The outlet flange of our blower is only 7 mm thick, which is little thread for the long M6 screws of its silencer. We need a piece between them that is fixed to the flange and carries the silencer. Angles are about the port axis, from the silencer's width.

- Blower side: a flat face with a 50 mm port and two 6.6 mm holes, 82 mm apart at −18°. There is room for M6 nuts behind.
- Silencer side: a casing open at this end, 100 × 76 mm outside and 94 × 70 mm inside. It must be centred.
- Two M6 tie screws run inside the casing, 82 mm apart at +18°. They pull 8 kN each and reach 10.5 mm beyond its rim.
- A tube and foam fill the casing from 4 mm inside the rim.
- Each joint has a 0.5 mm gasket.
- Air is at up to 50 kPa, and the metal may reach 110 °C.
- 3,000 are needed each year.

Two pairs of screws meet here: one holds this piece to the blower, the other holds the silencer to this piece. At −18° and +18° on the same circle, their centres are 2 × 41 × sin 18° = 25 mm apart, so they don't interfere.

The plate is 14 mm thick, with a 4 mm pilot on top. The tie screws pass 10 mm below the plate's face, so with the pilot they hold in 14 mm of thread, over two diameters. Their tips stop 4 mm short of the back.

The other two screws sit in counterbores 10 mm deep. A 6 mm head on a 1 mm sealing ring stays below the pilot's top, clear of the tube and foam.

The pilot follows the casing's inside with 0.2 mm clearance. It centres the casing and stops it turning.

A solid piece this thick would tend to be porous if pressure die cast, and its threads carry 8 kN each. It is therefore gravity die cast in A356, faced on both sides, milled, drilled and tapped.

The part in build123d (millimetres):

```python
"""Adapter."""

from collections import namedtuple
from math import cos, radians, sin, sqrt, tan
from build123d import *

WALL = 4
DRAFT = 1.5
PITCH = {5: 0.8, 6: 1, 8: 1.25, 10: 1.5, 20: 1.5}
CLEAR = {5: 5.5, 6: 6.6, 8: 9}
GASKET_SET = 1.2
AXIS_H, STAGE2_Y, BACK = 200, 56, 51
STAGE1_Y = STAGE2_Y + 2 * BACK
IMPELLER_HALF = 25
GAP = 0.4
CHANNEL_R = 150
LAND = IMPELLER_HALF + GAP
SPIGOT_L = 3
JOINT, FLANGE_BACK = LAND + SPIGOT_L, 21
BOLTS, BOLT_R, LUG_TOP, REAR_BOSS = 7, 189, 36, 17
STEP = 360 / BOLTS
STRIPPER1, STRIPPER2 = 270, 270 - STEP
PORT_R = 25
PAD_ANGLE, PAD_R, PAD_TOP, PAD_THREAD = STRIPPER2 - 180, 120, 56, 16
CAP_SEAT = 45
CAP_T = 6
CAP_SCREW_R = 41
RING_R = 213
RING_FACE = 25
COWL_W = 99
COWL_LEAVES = (156, 229)
COWL_SCREW_S = 26
COWL_SCREW_Z = 13
COWL_SEAT_T = 8
COWL_Z = 2 * BACK + RING_FACE - COWL_W
SECTION = [(50, 23, 6), (29, 37, 6), (-29, 37, 6), (-50, 23, 6), (-50, -23, 6), (0, -41, 30), (50, -23, 6)]
CASING_L, CASING_WALL, CASING_END, TIE_R, TIE_ANGLE = 182, 3, 5, 41, 18
PILOT_H = 4
PILOT_PLAY = 0.2
OUTLET_X, OUTLET_DROP, OUTLET_Z, OUTLET_T, ADAPTER_T = -210, 36, -8, 7, 14
FLANGE_T = 6
INLET_Z = -64
NECK_BEND = 46
NECK_L = 138
NECK_FLANGE = 9
ADAPTER_TOP, NECK_TOP = ADAPTER_T + PILOT_H, NECK_L + PILOT_H
FRAME_Y = 206
FRAME_L = 215
FIN_R = 123
DECK = 108
MOTOR_TIE_R = 109
SHIELD_Y, MOTOR_SEAT = FRAME_Y + FRAME_L, STAGE1_Y - FRAME_Y
SHIELD_EAR = 8
HOOD_R = 128
HOOD_T = 1
HOOD_SCREW_Y = 428
BOX_Y = 299
BOX_W = 114
BOX_H = 50
LID_SCREW = 49
GLAND_Y = 25
GLAND_Z = 32
GLAND_X = BOX_W / 2 - 1
BOARD_Y = 10
BOARD_Z = 10
STUD_PITCH = 22
EARTH = (-38, -36, 16)
BOX_FEET = [(x, y) for x in (-24, 24) for y in (-28, 44)]
BASE_H = 29
FOOT_X = 100
FOOT_YS = (192, 214)
SOLE_T = 6.5
PROP_Y = 325
SOLE = AXIS_H - BASE_H
FEET = [(i * FOOT_X, y) for i in (-1, 1) for y in FOOT_YS]


def polar(r, angle, z=0):
    return Vector(r * cos(radians(angle)), r * sin(radians(angle)), z)


def circle_of(r, start, count, z):
    return [polar(r, start + k * 360 / count, z) for k in range(count)]


INLET = polar(CHANNEL_R, STRIPPER1 + STEP / 2)
COWL_SEATS = [Rot(Z=a) * Pos(RING_R, way * COWL_SCREW_S) for a, way in zip(COWL_LEAVES, (1, -1))]
Holes = namedtuple("Holes", "name at out d depth kind")
UP = (0, 0, 1)
DOWN = (0, 0, -1)
HOLES = {
    "front cover": [Holes("rim screws", circle_of(BOLT_R, STRIPPER1, BOLTS, LUG_TOP), UP, CLEAR[6], LUG_TOP - JOINT, "drill"),
                    Holes("cap screws", circle_of(CAP_SCREW_R, PAD_ANGLE, 4, CAP_SEAT), UP, 6, 12, "blind"),
                    Holes("mounting pads", circle_of(PAD_R, PAD_ANGLE, 3, PAD_TOP), UP, 10, PAD_THREAD, "blind")],
    "middle housing": [Holes("rim screws", circle_of(BOLT_R, STRIPPER1, BOLTS, JOINT), UP, CLEAR[6], JOINT - FLANGE_BACK, "drill"),
                       Holes("adapter screws", [(OUTLET_X, p.X - OUTLET_DROP, OUTLET_Z - p.Y) for p in circle_of(TIE_R, -TIE_ANGLE, 2, 0)], (-1, 0, 0), CLEAR[6], OUTLET_T, "drill"),
                       *[Holes("cowl screw", [seat.position + (0, 0, RING_FACE - COWL_SCREW_Z)], polar(1, a), 5, COWL_SEAT_T, "tap") for seat, a in zip(COWL_SEATS, COWL_LEAVES)]],
    "middle cover": [Holes("rim screws", circle_of(BOLT_R, STRIPPER1, BOLTS, BACK), UP, CLEAR[6], BACK - JOINT, "drill"),
                     *[Holes("cowl screw", [seat.position + (0, 0, COWL_Z + COWL_SCREW_Z)], polar(1, a), 5, COWL_SEAT_T, "tap") for seat, a in zip(COWL_SEATS, COWL_LEAVES)]],
    "rear housing": [Holes("rim screws", circle_of(BOLT_R, STRIPPER1, BOLTS, JOINT), UP, 6, JOINT - REAR_BOSS, "tap"),
                     Holes("motor rods", circle_of(MOTOR_TIE_R, 45, 4, MOTOR_SEAT), DOWN, 8, 17, "blind"),
                     Holes("neck screws", [INLET + p for p in circle_of(TIE_R, TIE_ANGLE, 2, INLET_Z)], DOWN, 8, 12.5, "blind"),
                     Holes("foot screws", [(x, -SOLE, STAGE1_Y - y) for x, y in FEET], (0, -1, 0), CLEAR[8], SOLE_T, "drill")],
    "bearing cap": [Holes("cap screws", circle_of(CAP_SCREW_R, PAD_ANGLE, 4, CAP_T), UP, CLEAR[6], CAP_T, "drill")],
    "motor frame": [Holes("eye bolt", [(0, -DECK, 16)], (0, -1, 0), 8, 15, "tap"),
                    Holes("box screws", [(x, -DECK, BOX_Y - FRAME_Y + y) for x, y in BOX_FEET], (0, -1, 0), 5, 11.5, "blind"),
                    Holes("earth screw", [(-24, -DECK, 170)], (0, -1, 0), 5, 10, "blind"),
                    Holes("prop screw", [(0, FIN_R, PROP_Y - FRAME_Y)], (0, 1, 0), 8, 16, "blind")],
    "end shield": [Holes("motor rods", circle_of(MOTOR_TIE_R, 45, 4, SHIELD_EAR), UP, CLEAR[8], SHIELD_EAR, "drill"),
                   *[Holes("fan cover screw", [polar(HOOD_R - HOOD_T, a, HOOD_SCREW_Y - SHIELD_Y)], polar(1, a), 5, 11, "blind") for a in range(0, 360, 90)]],
    "terminal box": [Holes("lid screws", circle_of(LID_SCREW * sqrt(2), 45, 4, BOX_H), UP, 5, 13, "blind"),
                     Holes("box screws", [(x, y, WALL) for x, y in BOX_FEET], UP, CLEAR[5], WALL + GASKET_SET, "drill"),
                     Holes("board screws", [(0, BOARD_Y + y * STUD_PITCH / 2, BOARD_Z) for y in (-1, 1)], UP, 5, BOARD_Z, "tap"),
                     Holes("earth screw", [EARTH], UP, 5, 10, "blind")],
    "adapter": [Holes("adapter screws", circle_of(TIE_R, -TIE_ANGLE, 2, ADAPTER_TOP), UP, CLEAR[6], ADAPTER_TOP, "drill"),
                Holes("counterbores", circle_of(TIE_R, -TIE_ANGLE, 2, ADAPTER_TOP), UP, 11, 10, "flat"),
                Holes("tie screws", circle_of(TIE_R, TIE_ANGLE, 2, ADAPTER_TOP), UP, 6, ADAPTER_TOP, "tap")],
    "neck": [Holes("neck screws", circle_of(TIE_R, 0, 2, 0), DOWN, CLEAR[8], NECK_FLANGE, "drill"),
             Holes("tie screws", [(2 * NECK_BEND + x, 0, NECK_TOP) for x in (TIE_R, -TIE_R)], UP, 6, 16, "blind")],
    "outlet casing": [Holes("tie screws", circle_of(TIE_R, TIE_ANGLE, 2, CASING_L), UP, CLEAR[6], CASING_END, "drill")],
    "inlet casing": [Holes("tie screws", circle_of(TIE_R, -TIE_ANGLE, 2, CASING_L), UP, CLEAR[6], CASING_END, "drill")],
    "port flange": [Holes("tie screws", circle_of(TIE_R, 0, 2, 0), DOWN, CLEAR[6], FLANGE_T, "drill")],
    "shaft": [Holes("end screw", [(0, 0, 0)], DOWN, 10, 23, "blind")],
}
ENTRIES = [(GLAND_X, y, GLAND_Z) for y in (GLAND_Y, -GLAND_Y)]
HOLES["terminal box"] += [Holes("gland seats", [(x + 1, y, z) for x, y, z in ENTRIES], (1, 0, 0), 28, 1, "flat"), Holes("cable entries", ENTRIES, (1, 0, 0), 20, 9, "tap")]


def outline(points):
    """A face through (x, y) corners; a third number rounds that corner."""
    with BuildSketch() as s:
        Polygon(*[p[:2] for p in points], align=None)
        for p in points:
            if len(p) > 2:
                fillet(s.vertices().sort_by_distance((*p[:2], 0))[0], p[2])
    return s.sketch


def turned(points):
    with BuildPart() as p:
        with BuildSketch(Plane.XZ):
            add(outline(points))
        revolve(axis=Axis.Z)
    return p.part


def drafted(sketch, root, tip, angle=DRAFT):
    """The sketch, drawn from z = root to z = tip and narrowing on the way."""
    neutral = Plane((0, 0, root), z_dir=(0, 0, tip - root))
    prisms = [Solid.extrude(Pos(Z=root) * face, (0, 0, tip - root)) for face in sketch.faces()]
    return Part(Compound([prism.draft(prism.faces().sort_by(Axis.Z)[1:-1], neutral, angle) for prism in prisms]).wrapped)


def peg(r, root, tip, angle=DRAFT):
    """A round boss or core pin that has the radius r at its tip."""
    return turned([(0, root), (r + abs(tip - root) * tan(radians(angle)), root), (r, tip), (0, tip)])


def holes(sets):
    """The room that drills and taps leave."""
    tools = []
    for h in sets:
        points = [(0, 0.3), (h.d / 2, 0.3), (h.d / 2, -h.depth), (0, -h.depth - 0.3 * h.d * (h.kind == "point"))]
        if h.kind == "blind":
            core, floor = round(h.d - PITCH[h.d], 1) / 2, h.depth + 2 * PITCH[h.d]
            points[3:] = [(core, -h.depth), (core, -floor), (0, -floor - core * tan(radians(20)))]
        tools += [Plane(at, z_dir=h.out) * turned(points) for at in h.at]
    return tools


def casing_mouth(play=0):
    """The corners of a casing's inside at its open end, or of what goes in with this play."""
    corners, inset, points = [], CASING_WALL + play, [Vector(p[:2]) for p in SECTION]
    for before, at, after, (_, _, r) in zip(points[-1:] + points, points, points[1:] + points, SECTION):
        a, b = (Vector(UP).cross(side).normalized() for side in (at - before, after - at))
        corner = at + (a + b) * inset / (1 + a.dot(b))
        corners.append((corner.X, corner.Y, r + 1.5 - inset))
    return corners


def pilot():
    with BuildPart() as p:
        extrude(outline(casing_mouth(PILOT_PLAY)), PILOT_H)
    return p.part


def adapter_casting():
    with BuildPart() as p:
        add(drafted(outline(SECTION), ADAPTER_TOP + 1, -1, 2))
        add(peg(PORT_R - 0.5, ADAPTER_TOP + 1, -1, 2), mode=Mode.SUBTRACT)
    return p.part


with BuildPart() as p:
    add(adapter_casting())
    add(peg(65, 0, ADAPTER_T, 0) + Pos(Z=ADAPTER_T) * pilot(), mode=Mode.INTERSECT)
    add(holes(HOLES["adapter"]), mode=Mode.SUBTRACT)

result = p.part
```
